- This is the shaft on which a rotary evaporator's head tilts by hand through 60 degrees.
- It turns in a plain plastic bush of 40.04 mm bore. Bush flange and bearing tube together are 43 mm long; paint and casting scatter can add a few tenths.
- Front end: a 6.35 mm plate that carries the head. Rear end: a 3.04 mm notched disc that sets the angle. Both overlap the bearing's ends and have 5.5 mm holes on a 14 mm radius, at 90, 200 and 340 degrees, and a 16 mm hole in the middle.
- The motor's lead, with a plug 10 mm across, is threaded through the shaft. Two slit plastic bushes of 13 mm bore, sprung into the 16 mm holes of plate and disc, guard it; the disc's bush reaches 3.3 mm into the shaft.
- A wing screw with a brass tip presses on its side, 8 mm from the tube's rear end.
- Load: at most 82 N, 100 mm ahead of the tube's mounting face.
- Yearly need: 3,000.

Everything here is concentric except six screw holes, so the pivot is turned from bar. Free-cutting steel 11SMnPb30 cuts quickly, gives sound M5 threads and isn't dented by the brass tip. Zinc plating protects it.

The diameter is 39.96 mm, which leaves 0.08 mm in the bush. Strength doesn't decide it: 82 x 100 N mm on this hollow section stays under 2 MPa.

The length is 43.6 mm. Plate and disc are screwed hard against the ends, so a shaft as short as the bearing would pinch it. The extra 0.6 mm takes up paint and casting scatter and leaves the head free to turn; the wing screw removes the play.

A 16 mm bore takes the end of the disc's cable bush and passes the plug. The threads then lie in the middle of the wall, with about 3.5 mm of steel on either side. They are 11 mm deep, enough for an M5 x 16 screw, which enters by 9.65 mm through the front plate. Chamfers of 0.5 mm lead the shaft into the bush.

The model, in build123d:

```python
"""Pivot."""

from math import cos, radians, sin, tan
from build123d import *

CUT = Mode.SUBTRACT


def polar(r, angle):
    return r * cos(radians(angle)), r * sin(radians(angle))


FLANGE_T = 5
TUBE_L = 36
PIVOT_RIM = 2
PIVOT_SCREWS = [polar(14, a) for a in (90, 200, 340)]
PIVOT_FLOAT = 0.6  # three powder coats and the casting's scatter come out of it
PIVOT_L = PIVOT_RIM + FLANGE_T + TUBE_L + PIVOT_FLOAT
PIVOT_OUT = [(19.48, 0), (19.98, 0.5), (19.98, PIVOT_L - 0.5), (19.48, PIVOT_L)]
PIVOT_BORE = 16
FLIP = Rot(180, 0, 0)


def outline(points):
    """A face through (x, y); (x, y, R) rounds that corner; (x, y, xm, ym) is reached by an arc through (xm, ym)."""
    edges = [Edge.make_three_point_arc(a[:2], b[2:4], b[:2]) if len(b) > 3 else Edge.make_line(a[:2], b[:2]) for a, b in zip(points, points[1:] + points[:1])]
    face = Face(Wire(edges))
    for p in points:
        if len(p) % 2:
            face = face.fillet_2d(p[-1], [face.vertices().sort_by_distance((*p[:2], 0))[0]])
    return face if face.normal_at().Z > 0 else -face


def revolved(profile, mode=Mode.ADD):
    add(Solid.revolve(Plane.XZ * outline(profile), 360, Axis.Z), mode=mode)


def turned(side, mode=Mode.ADD):
    """All that lies between a side profile (r, z) and the axis."""
    revolved([(0, side[0][1]), *side] + [(0, side[-1][1])] * (side[-1][0] > 0), mode)


def post(d, z0, z1, draft=0, mode=Mode.ADD, at=((0, 0),)):
    with Locations(*at):
        turned([(d / 2, z0), (d / 2 - abs(z1 - z0) * tan(radians(draft)), z1)], mode)


def holes(d, z0, z1, at=((0, 0),)):
    post(d, z0, z1, 0, CUT, at)


def tapped(d, depth, at):
    """Blind threads down from each place, with the tap drill's run-out."""
    core = TAP_DRILL[d] / 2
    with Locations(*at):
        turned([(d / 2, 0), (d / 2, -depth), (core, -depth), (core, -depth - TAP_RUNOUT), (0, -depth - TAP_RUNOUT - 0.6 * core)], CUT)


TAP_DRILL, TAP_RUNOUT = {3: 2.5, 4: 3.3, 5: 4.2}, 2.5

with BuildPart() as pivot:
    turned(PIVOT_OUT)
    holes(PIVOT_BORE, 0, PIVOT_L)
    tapped(5, 11, [Pos(*p, PIVOT_L) for p in PIVOT_SCREWS] + [Pos(*p) * FLIP for p in PIVOT_SCREWS])

result = pivot.part
```
